This is the driven belt pulley on the shoulder reducer of a robot arm. Measure along its shaft from the shaft's shoulder, outwards positive.

- Ratio 1.5:1 from a 24-tooth HTD 5M pulley. The belt is 15 mm wide, with its middle at −4 mm.
- The driving pulley guides the belt's inner edge; this one must guide the outer edge.
- Shaft: 14 mm across and 11.2 mm long from a 17 mm shoulder, with a 5 × 5 × 10 mm round-ended key standing 2 mm proud. An M5 screw through the shaft, with a 22 mm washer, pulls the pulley home.
- A fixed bearing housing, 35 mm across, stands around the shaft from −16 to −1 mm. Its flange face is at −16 mm.
- A cover leaves room out to 19 mm.
- Torque 7.3 N m at peak, about 3,400 rpm.
- 250 a year.

The belt runs where the bearing housing already stands, so the pulley is a cup: its rim reaches back over the housing. The ratio asks for 36 teeth, 56.2 mm over the tips. A recess of 36.5 mm clears the housing by 0.75 mm and leaves 7.7 mm of metal under the tooth roots.

The teeth are 18 mm wide, from −13.5 to 4.5 mm. A single 60 mm flange at the outer end leaves the belt 1 mm of play. The inner end stays open, so the tooth cutter can run out there.

The bore is 12 mm long, 0.8 mm more than the shaft's end, so the washer presses on the hub and not on the shaft.

At 7.3 N m the key pushes with 7.3 / 0.007 = 1,040 N. On its 5 mm straight length that is about 100 MPa, which 6061-T6 bears. The part is turned, toothed on the mill, broached and tumbled.

The model, in build123d:

```python
"""J2 pulley. Its outer end is at z = 0 and z runs inwards, so the shaft's shoulder is at z = 12."""

import math
from collections import namedtuple
from build123d import *

LEAD_IN = 0.5
PITCH = {2: 0.4, 2.5: 0.45, 3: 0.5, 4: 0.7, 5: 0.8, 6: 1, 8: 1.25, 10: 1.5, 12: 1.75}  # ISO 261
CLEAR = {2: 2.4, 2.5: 2.9, 3: 3.4, 4: 4.5, 5: 5.5, 6: 6.6, 8: 9, 10: 11}  # ISO 273
SINK = {3: 6.8}  # ISO 10642
KEYWAY_DEPTH = {3: 1.4, 5: 2.3}
SMALL_HUB = 7
SMALL_WASHER = (12, 2)
Pulley = namedtuple("Pulley", "pitch teeth bore hub flange width key screw")
PULLEYS = {"Motor pulley": Pulley(5, 24, 14, 0, 1.5, 18, 5, 4), "J1 pulley": Pulley(5, 48, 45, 0, 1.5, 18, 5, 4),
           "J2 pulley": Pulley(5, 36, 14, 6, 1.5, 18, 5, 0), "J3 pulley": Pulley(5, 30, 14, 2, 1.5, 18, 5, 0),
           "Wrist pulley": Pulley(3, 25, 8, 0, 1, 7, 3, 0), "J4 pulley": Pulley(3, 40, 27, 7, 1, 7, 3, 3)}
Profile = namedtuple("Profile", "name line depth root tip width play back slack take_up")
PROFILES = {5: Profile("HTD 5M", 0.57, 2.16, 1.56, 0.48, 15, 1, 1.7, 2.5, 1.5), 3: Profile("3GT", 0.38, 1.2, 0.85, 0.25, 6, 0.5, 1.2, 1.5, 1)}
FLANK = 7
INPUT_PILOT = 40
INPUT_HUB = 12
INPUT_NOSE = 35


def polar(radius, angle, centre=(0, 0)):
    return (centre[0] + radius * math.cos(math.radians(angle)), centre[1] + radius * math.sin(math.radians(angle)))


def disc(d, *spots):
    with BuildSketch() as sketch:
        with Locations(*(spots or [(0, 0)])):
            Circle(d / 2)
    return sketch.sketch


def oblong(u0, u1, v0, v1, r=0):
    with BuildSketch() as sketch:
        with Locations(((u0 + u1) / 2, (v0 + v1) / 2)):
            RectangleRounded(abs(u1 - u0), abs(v1 - v0), r) if r else Rectangle(abs(u1 - u0), abs(v1 - v0))
    return sketch.sketch


def tile(w, h, r=0, at=(0, 0)):
    return oblong(at[0] - w / 2, at[0] + w / 2, at[1] - h / 2, at[1] + h / 2, r)


def outline(corners):
    """A polygon of corners (u, v) or (u, v, radius)."""
    if sum(a[0] * b[1] - a[1] * b[0] for a, b in zip(corners, [*corners[1:], corners[0]])) < 0:
        corners = corners[::-1]
    with BuildSketch() as sketch:
        Polygon(*[c[:2] for c in corners], align=None)
        for u, v, *radius in corners:
            if radius and radius[0]:
                fillet(sketch.vertices().sort_by_distance((u, v, 0))[0], radius[0])
    return sketch.sketch


def less(whole, *islands):
    with BuildSketch() as sketch:
        add(whole)
        for island in islands:
            add(island, mode=Mode.SUBTRACT)
    return sketch.sketch


def keyway(bore, key):
    """In a hub, toward +v."""
    return oblong(-key / 2, key / 2, 0, bore / 2 + KEYWAY_DEPTH[key])


ACROSS = {"x": Plane.YZ, "y": Plane.XZ, "z": Plane.XY}
ALONG = {"x": Vector(1, 0, 0), "y": Vector(0, 1, 0), "z": Vector(0, 0, 1)}


def pad(sketch, axis, start, end, mode=Mode.ADD):
    return extrude(Pos(ALONG[axis] * min(start, end)) * (ACROSS[axis] * sketch), abs(end - start), dir=ALONG[axis], mode=mode)


def cut(sketch, axis, start, end):
    pad(sketch, axis, start, end, Mode.SUBTRACT)


def stepped(steps, way):
    """The (radius, z) line of steps (diameter, length), with a lead-in at each edge that stands out; way is 1 outside and -1 in a bore."""
    line, z = [], 0
    for k, (d, length) in enumerate(steps):
        r, edge = d / 2, 0.3 if d < 30 or length <= 2 * LEAD_IN else LEAD_IN
        low, high = (d and (not 0 <= n < len(steps) or (d - steps[n][0]) * way > 2 * edge) for n in (k - 1, k + 1))
        line += [(r - way * edge, z), (r, z + edge)] if low else [(r, z)]
        z += length
        line += [(r, z - edge), (r - way * edge, z)] if high else [(r, z)]
    return line


def spin(line, mode=Mode.ADD):
    return revolve(Plane.XZ * outline(line), Axis.Z, mode=mode)


def turn(outside, inside=None):
    spin(stepped(outside, 1) + stepped(inside or [(0, sum(length for _, length in outside))], -1)[::-1])


Cut = namedtuple("Cut", "kind name axis start end size spots cored")


def tapped(name, axis, start, end, m, spots):
    return Cut("tap", name, axis, start, end, m, spots, 0)


def pilot_hole(c):
    """Diameter of the drill before a tap or reamer, and how much deeper it goes."""
    return (round(c.size - PITCH[c.size] + 0.01, 1), 2 * PITCH[c.size]) if c.kind == "tap" else (round(c.size - 0.2, 1), 1)


def machine(cuts, frame=Plane.XY):
    waste = []
    for c in cuts:
        inward = math.copysign(1, c.end - c.start)
        if c.kind == "face":
            waste.append(pad(tile(1500, 1500), c.axis, c.start - inward, c.end, Mode.PRIVATE))
        elif c.kind == "pocket":
            waste.append(pad(c.size, c.axis, c.start, c.end, Mode.PRIVATE))
        else:
            r, depth = c.size / 2, abs(c.end - c.start)
            line = [(0, 0), (r + LEAD_IN, 0), (r, LEAD_IN), (r, depth)] if c.kind == "seat" else [(0, 0), (r, 0), (r, depth)]
            if c.kind == "sink":
                r, mouth = CLEAR[c.size] / 2, SINK[c.size] / 2
                line = [(0, 0), (mouth, 0), (r, mouth - r), (r, depth)]
            if c.kind in ("tap", "ream"):
                d, deeper = pilot_hole(c)
                line += [(d / 2, depth), (d / 2, depth + deeper)]
            hole = spin([*line, (0, line[-1][1])], Mode.PRIVATE)
            mouths = [ACROSS[c.axis].from_local_coords(spot) + ALONG[c.axis] * c.start for spot in c.spots]
            waste += [Plane(mouth, z_dir=ALONG[c.axis] * inward) * hole for mouth in mouths]
    add([frame.location * solid for solid in waste], mode=Mode.SUBTRACT)


def pitch_radius(pulley):
    return pulley.pitch * pulley.teeth / (2 * math.pi)


def tip_radius(pulley):
    return round(pitch_radius(pulley) - PROFILES[pulley.pitch].line, 2)


Turned = namedtuple("Turned", "outside inside cuts")


def turned(shape):
    with BuildPart() as piece:
        turn(shape.outside, shape.inside)
        if shape.cuts:
            machine(shape.cuts)
    return piece.part


def pulley_length(p):
    return p.hub + p.flange + p.width


def flange_d(p):
    return round(2 * tip_radius(p) + 0.7 * p.pitch)


def set_screw_z(p):
    return p.hub / 2 or p.flange + p.width / 2


def pulley_shape(name):
    p = PULLEYS[name]
    tip, length = tip_radius(p), pulley_length(p)
    rim = [(flange_d(p), p.flange), (2 * tip, p.width)]
    if p.screw:
        return Turned([(2 * tip, p.hub)] * bool(p.hub) + rim, [(p.bore, length)], [tapped("set screw", "y", tip, p.bore / 2 - 1.5, p.screw, [(0, set_screw_z(p))])])
    if p.hub:
        return Turned([(INPUT_PILOT, p.hub), *rim], [(p.bore, INPUT_HUB), (INPUT_NOSE + 1.5, length - INPUT_HUB)], [])
    return Turned(rim, [(SMALL_WASHER[0] + 2, length - SMALL_HUB), (p.bore, SMALL_HUB)], [])


def groove_side(p):
    """The +u side of the groove on the v axis: the root's centre, both ends of the flank, the centre of the tip's rounding, and its end."""
    profile, tip = PROFILES[p.pitch], tip_radius(p)
    root, out, up = Vector(0, tip - profile.depth + profile.root), Vector(polar(1, -FLANK)), Vector(polar(1, 90 - FLANK))
    foot = root + out * profile.root
    beside = foot + out * profile.tip
    flank = up * (math.sqrt((tip - profile.tip) ** 2 - beside.dot(out) ** 2) - beside.dot(up))
    return [(spot.X, spot.Y) for spot in (root, foot, foot + flank, beside + flank, (beside + flank).normalized() * tip)]


def pulley_groove(p):
    profile, (_, foot, top, _, edge) = PROFILES[p.pitch], groove_side(p)
    with BuildSketch() as groove:
        with BuildLine():
            Line(foot, top)
            RadiusArc(top, edge, profile.tip)
            Line(edge, (0, edge[1] + p.pitch))
            mirror(about=Plane.YZ)
            ThreePointArc(foot, (0, tip_radius(p) - profile.depth), (-foot[0], foot[1]))
        make_face()
    return groove.sketch


name = "J2 pulley"

p = PULLEYS[name]
with BuildPart() as wheel:
    add(turned(pulley_shape(name)))
    # the flange's inner face is milled with the teeth, and tumbling breaks its edge
    pad(less(disc(flange_d(p)), disc(2 * tip_radius(p))), "z", p.hub + LEAD_IN, p.hub + p.flange)
    with BuildSketch(Plane.XY.offset(p.hub + p.flange)):
        with PolarLocations(0, p.teeth):
            add(pulley_groove(p))
    extrude(amount=p.width, mode=Mode.SUBTRACT)
    cut(keyway(p.bore, p.key), "z", 0, pulley_length(p))

result = wheel.part
```
